Two rails run fore and aft under the decks of a survey catamaran, in the 973 mm gap between its welded aluminium cross beams; each supports the decks and half of a 6 kg control case slung beneath. Measured from the aft end, deck pins 6 mm in diameter and 6 long, with a weld collar of 7.5 x 0.8 mm at the root, come down at 263, 493 and 813, and the case is drawn up by M6 screws at 368 and 618. The whole 300 N payload may stand over the middle of one rail, in salt spray, and 120 rails are needed a year.

I treat the rail as simply supported. The payload gives 300 x 973 / 4 = 73 N m, and the case adds about 5. A 25 x 25 x 2 box tube, less the pin holes near its middle, has a section modulus of about 910 mm³, so the stress is near 86 MPa. 6063-T6 bears that away from the welds, and at the ends the moment is lower.

The pin holes are 6.6 mm, which leaves the pins 0.3 mm each way. Their countersinks, 9.6 across, lead the pins in and clear the weld collars by 0.25 mm all round, so the decks have 0.5 mm of play. The holes go right through, so that water drains out.

A 2 mm wall is too thin for M6 threads. The underside therefore has two 9 mm holes for rivet nuts. The tube is sawn square, drilled after welding and powder-coated with the frame. Only a 3 mm hole in its lower wall, under the middle pin, is drilled beforehand: it vents the tube while the ends are welded, and the pin hole later takes it up.

The model, in CadQuery:

```python
"""Inner rail. The origin is the middle of the tube, 486.5 mm from its aft end; x points forward and z up."""

import cadquery as cq

SIDES = (-1, 1)
BOX_WALL, BOX_CORNER = 2, 3
FORE_BEAM_X, FORE_BEAM_W, AFT_BEAM_X, AFT_BEAM_W = 510, 60, -518, 50
BAY_AFT, BAY_FORE = AFT_BEAM_X + AFT_BEAM_W / 2, FORE_BEAM_X - FORE_BEAM_W / 2
BAY_MID = (BAY_AFT + BAY_FORE) / 2
INNER_RAIL = 25
RIVET_NUT = (9, 14)
DECK_PIN_X = (-230, 0, 320)
DECK_PIN_HOLE = 6.6
PIN_SINK = 9.6
CASE_EAR_X = 125


def box_tube(w, h, length):
    """Box tube along X about the origin."""
    bore = (
        cq.Workplane("XY")
        .box(length, w - 2 * BOX_WALL, h - 2 * BOX_WALL)
        .edges("|X")
        .fillet(BOX_CORNER - BOX_WALL)
    )
    return cq.Workplane("XY").box(length, w, h).edges("|X").fillet(BOX_CORNER).cut(bore)


CASE_NUTS = [(s * CASE_EAR_X - BAY_MID, 0) for s in SIDES]
RAIL_PIN_HOLES = [(x - BAY_MID, 0) for x in DECK_PIN_X]

rail = (
    box_tube(INNER_RAIL, INNER_RAIL, BAY_FORE - BAY_AFT)
    .faces("<Z")
    .workplane(origin=(0, 0, 0))
    .pushPoints(CASE_NUTS)
    .hole(RIVET_NUT[0], BOX_WALL)
    .faces(">Z")
    .workplane(origin=(0, 0, 0))
    .pushPoints(RAIL_PIN_HOLES)
    .cskHole(DECK_PIN_HOLE, PIN_SINK, 90)  # right through, so that they drain
)

result = rail
```
